The main circuit board of a cleaning robot lies open once the robot's shell is off. A cover should keep dropped screws and stray leads off it, and let its heat out.
- Board: 104 x 78 x 1.6 mm, with a 2.9 mm hole 4 mm from both edges at each corner. Below each hole is a boss for a 2.6 mm thread-forming screw, with 7.4 mm of usable depth.
- Plugs enter from the sides and need 7 mm of free height above the board.
- A row of upright sockets stands 10 to 13 mm behind the front edge, from 17 to 88 mm along it. Fingers must reach it with the cover in place.
- The shell's deck is 16.4 mm above the board.
- It may not need screws of its own.
- 60,000 a year.

Side plugs rule out a closed box, so this is a roof on four pillars. It is moulded in ABS, 2 mm thick, with a short skirt that stops 7.4 mm above the board. The top is 12.4 mm above the board, 4 mm below the deck.

The pillars stand on the board's corner holes and share its screws. A 10 mm screw would be too short from the roof, so each pillar is hollow and the head seats 2 mm above the board. That leaves 10 - 2 - 1.6 = 6.4 mm of thread in the boss.

At the front the roof is cut away over 86 mm, to 17.5 mm behind the edge, which frees the upright sockets for a finger. Only 9 mm remains at each corner, enough for a pillar. Fourteen slots of 18 x 2.5 mm, about 610 mm² in all, let warm air rise. They are too narrow for most screw heads to drop through.

CAD program (CadQuery, mm):

```python
"""Board cover, in the robot's coordinates: the board's front edge is at y = -17 and its upper face at z = 53.6."""

import math
import cadquery as cq

DRAFT = 0.6
CLEAR_D = 2.9
BOARD, BOARD_Z, BOARD_T, BOARD_INSET = (-30, 74, -17, 61), 52, 1.6, 4
COVER_Z = 64
LEAN = math.tan(math.radians(DRAFT))
BOARD_HOLES = [(x, y) for x in (BOARD[0] + BOARD_INSET, BOARD[1] - BOARD_INSET) for y in (BOARD[2] + BOARD_INSET, BOARD[3] - BOARD_INSET)]


def drafted(x0, x1, y0, y1, r, z0, z1):
    """A rounded block that has its full outline at z0 and narrows toward z1."""
    outline = cq.Sketch().rect(x1 - x0, y1 - y0).vertices().fillet(r)
    plane = cq.Plane(origin=((x0 + x1) / 2, (y0 + y1) / 2, z0), xDir=(1, 0, 0), normal=(0, 0, z1 - z0))
    return cq.Workplane(plane).placeSketch(outline).extrude(abs(z1 - z0), taper=DRAFT)


def post(d, tip, root, x=0, y=0):
    """A round boss or hole with draft, d across at its tip."""
    height = root - tip
    return cq.Workplane(obj=cq.Solid.makeCone(d / 2, d / 2 + height * LEAN, height, cq.Vector(x, y, tip), cq.Vector(0, 0, 1)))


seat, top = BOARD_Z + BOARD_T, COVER_Z + 2
wall = 1.8

cover = drafted(*BOARD, 4, COVER_Z - 3, top)
cover = cover.cut(
    drafted(BOARD[0] + wall, BOARD[1] - wall, BOARD[2] + wall, BOARD[3] - wall, 4 - wall, COVER_Z - 3, COVER_Z)
)
cover = cover.cut(drafted(BOARD[0] + 9, BOARD[1] - 9, BOARD[2] - 5, 0.5, 2, top, COVER_Z - 3))  # it leaves the front rows of sockets open to a finger

for x, y in BOARD_HOLES:
    cover = cover.union(post(7.4, seat, COVER_Z, x, y))
for x, y in BOARD_HOLES:
    cover = cover.cut(post(5.2, seat + 2, top, x, y))
cover = cover.cut(
    cq.Workplane("XY", origin=(0, 0, seat)).pushPoints(BOARD_HOLES).circle(CLEAR_D / 2).extrude(top - seat)
)

slots = (
    cq.Workplane("XY", origin=(sum(BOARD[:2]) / 2, BOARD[3] / 2, COVER_Z))
    .rarray(9, 24, 7, 2)
    .slot2D(18, 2.5, 90)
    .extrude(2)
)
result = cover.cut(slots)
```
